The moving end of a cable chain has to follow a picker's arm up and down over 550 mm. This part reaches from the top of the arm's guide shaft, 20 mm across and hollow, to the steel plate that holds the chain. The plate is 4 mm thick; its near face lies 51 mm in front of the shaft's axis and it spans 29 to 61 mm to one side. It is welded on. Five small lines leave the chain and drop into the shaft's open end, and need tying on the way. End-of-stroke shocks reach about 100 N vertically. We make 300 a year, for oily workshop air.

It is a flat lever, 8 mm thick, laser-cut from S235 because it gets welded to a steel plate. The 100 N shock at about 67 mm gives 6.7 N m; even a 16 mm wide strip of this thickness would see only 39 MPa.

A ring of 16 mm radius surrounds the shaft with a machined 20 mm bore. An M4 set screw enters from the side at mid-thickness, so the shaft's open end stays free for the lines. The arm then runs aslant to the plate and meets it from 31 to 55 mm, inside the plate's edges, which leaves a ledge for the fillet weld at each side.

A 3 mm hole through the sloping edge takes a tie for the tubes. The part is tumbled, welded, then powder coated with the bore and the M4 thread masked.

The model, in OpenSCAD:

```openscad
// Chain arm, drawn about the shaft's axis, with its underside at z = 0 and the chain's plate toward -y.
//
// SHAFT_Y and CHAIN_PLATE_Y count from a line 42 behind the shaft; their difference is the 51 from shaft to plate.

$fn = 96;

eps = 0.01;
LEAD = 0.5;  // lead-in chamfer at the bore's lower mouth
SHAFT_Y = -42;
SHAFT_D = 20;
RING_R = 16;
CHAIN_ARM_T = 8;
TIE_D = 3;
TIE_ALONG = 24;
CHAIN_PLATE_X = [29, 61];
CHAIN_PLATE_Y = -93;

root = [-11, -11];
tip = [CHAIN_PLATE_X[0] + 2, CHAIN_PLATE_Y - SHAFT_Y];
ARM_RUN = (tip - root) / norm(tip - root);
TIE_AT = root + ARM_RUN * TIE_ALONG;

// Hole from the origin along +z; lead chamfers its mouth.
module hole(d, depth, lead = 0) {
    translate([0, 0, -eps])
        cylinder(d = d, h = depth + 2 * eps);
    if (lead > 0)
        translate([0, 0, -eps])
            cylinder(r1 = d / 2 + lead + eps, r2 = d / 2 - eps, h = lead + 2 * eps);
}

difference() {
    linear_extrude(CHAIN_ARM_T) {
        circle(RING_R);
        polygon([root, tip, [CHAIN_PLATE_X[1] - 6, tip[1]], -root]);
    }

    hole(SHAFT_D, CHAIN_ARM_T, LEAD);

    translate([0, 0, CHAIN_ARM_T / 2])
        rotate([0, -90, 0])
            hole(4, RING_R);

    // square to the arm's edge
    translate([TIE_AT[0], TIE_AT[1], CHAIN_ARM_T / 2])
        rotate([0, 90, atan2(ARM_RUN[1], ARM_RUN[0]) + 90])
            hole(TIE_D, 2 * RING_R);
}
```
